Where the power cable enters a small servo motor, the cores turn from the housing wall into the cable. Cover that spot and press its rubber seal down.

Datum: a point on the flat housing face, x toward the motor's flange, heights from the face.

- Two M1.6 threads at x −0.9, y ±3.8 mm, for screws 6 mm long; the wall takes 2 mm of thread.
- Slot for the cores at x −2.8 mm, 3 mm along x and 6 mm across.
- Seal: gasket 1.3 mm thick, to be pressed to 1.0 mm and no further. Its grommet, 3.65 mm long, 5.2 mm wide at the top and 5.9 mm high, needs 0.3 mm of squeeze in height over its whole length, and 0.3 mm in width where it passes the cover's end wall. Behind that wall, 1 mm thick, it has a head 6.3 mm wide at the top, which takes the cable's pull.
- Cable: 3.2 mm, leaves along +x at 3.2 mm height.
- Room: 8 mm high, 22 mm wide, back to x −6.7 mm.
- Coolant spray, 80 °C; 100,000 a year.

The gasket needs a set squeeze, and a screw alone can't give it. So the rim stops 1 mm above the face, and beside each screw a small foot reaches down to the metal. When the feet land, the gasket is at 1.0 mm.

The hood is 12.8 × 12 × 6.6 mm with 1 mm walls, 0.8 mm round the screws' notches, and 1.5 degrees of draft, moulded in glass-filled PA6, which stays stiff under the screws at 80 °C. An opening in the front end, 4.9 mm wide at the top and 5.6 mm high, squeezes the grommet by 0.3 mm each way. Sideways it does so only within the 1 mm wall, behind which the grommet's head bears; the roof presses on the whole 3.65 mm.

Screws 6 mm long with 2 mm in the housing put their seats at 4 mm height. Each seat lies in a notch open to the side, so the heads stay below the roof, and a solid column under it carries the clamping force. The long top edges are bevelled, 1.1 mm across and 2.1 mm down.

The model, in CadQuery:

```python
"""Power hood."""

from math import radians, tan
import cadquery as cq

HOOD_H, HOOD_WALL, HOOD_DRAFT, HOOD_CORNER_R = 6.6, 1, 1.5, 0.7
POWER_SEAT = 4
NOTCH_R = 1.75
NOTCH_WALL = 0.8
NOTCH_REACH = 4
HOOD_CLEAR_D = 1.8
COLUMN_R = 1.9
FOOT_R = 1
GASKET_T = 1
GROMMET_WALL = 0.85
GROMMET_R = 1.4
POWER_CABLE_D = 3.2
POWER_HOOD_L, POWER_HOOD_W, POWER_HOOD_BEVEL = 12.8, 12, (1.1, 2.1)
POWER_SCREWS = [(-0.9, 3.8), (-0.9, -3.8)]
POWER_GROMMET_L = 3.8


def hood_plan(inset):
    return (
        cq.Sketch()
        .rect(POWER_HOOD_L - 2 * inset, POWER_HOOD_W - 2 * inset)
        .vertices()
        .fillet(HOOD_CORNER_R)
    )


def hood_notches(r, z, height):
    """Round each screw, and from there out through the side."""
    centres = [(x, y + NOTCH_REACH / 2 * y / abs(y)) for x, y in POWER_SCREWS]
    return (
        cq.Workplane("XY", origin=(0, 0, z))
        .pushPoints(centres)
        .rect(2 * r, 2 * r + NOTCH_REACH)
        .extrude(height)
        .edges("|Z")
        .fillet(r - 0.05)
    )


def hood_block(inset):
    """The outside of a hood or, with its wall as inset, the room in it."""
    wall = NOTCH_WALL if inset else 0
    across, down = POWER_HOOD_BEVEL
    side, top = POWER_HOOD_W / 2 - inset, HOOD_H - inset
    bevel = (
        cq.Workplane("YZ")
        .polyline([(side, top - down), (side, top), (side - across, top)])
        .close()
        .extrude(POWER_HOOD_L, both=True)
    )
    return (
        cq.Workplane("XY", origin=(0, 0, GASKET_T))
        .placeSketch(hood_plan(inset))
        .extrude(HOOD_H - GASKET_T - inset, taper=HOOD_DRAFT)
        .cut(bevel)
        .cut(bevel.mirror("XZ"))
        .cut(hood_notches(NOTCH_R + wall, POWER_SEAT - wall, HOOD_H))
    )


def grommet_gate():
    half, top = POWER_CABLE_D / 2 + GROMMET_WALL, HOOD_H - HOOD_WALL
    lean = top * tan(radians(HOOD_DRAFT))
    return (
        cq.Workplane("YZ", origin=(POWER_HOOD_L / 2, 0, 0))
        .polyline([(-half - lean, 0), (half + lean, 0), (half, top), (-half, top)])
        .close()
        .extrude(-POWER_GROMMET_L)
        .edges("|X")
        .edges(">Z")
        .fillet(GROMMET_R)
    )


def hood_hollow():
    """The room in a hood, less a column under each screw"""
    return hood_block(HOOD_WALL).cut(hood_notches(COLUMN_R, 0, POWER_SEAT))


# Beside each screw a foot stands on the motor, and sets the gasket's squeeze
foot_in, foot_out = POWER_SCREWS[0][1] + FOOT_R, POWER_HOOD_W / 2
foot_y = (foot_in + foot_out) / 2
feet = (
    cq.Workplane("XY")
    .pushPoints([(x, foot_y * y / abs(y)) for x, y in POWER_SCREWS])
    .rect(2 * (FOOT_R - 0.1), foot_out - foot_in)
    .extrude(GASKET_T)
)

screw_holes = (
    cq.Workplane("XY")
    .pushPoints(POWER_SCREWS)
    .circle(HOOD_CLEAR_D / 2)
    .extrude(HOOD_H)
)

result = (
    hood_block(0)
    .cut(hood_hollow())
    .cut(grommet_gate())
    .union(feet)
    .cut(screw_holes)
)
```
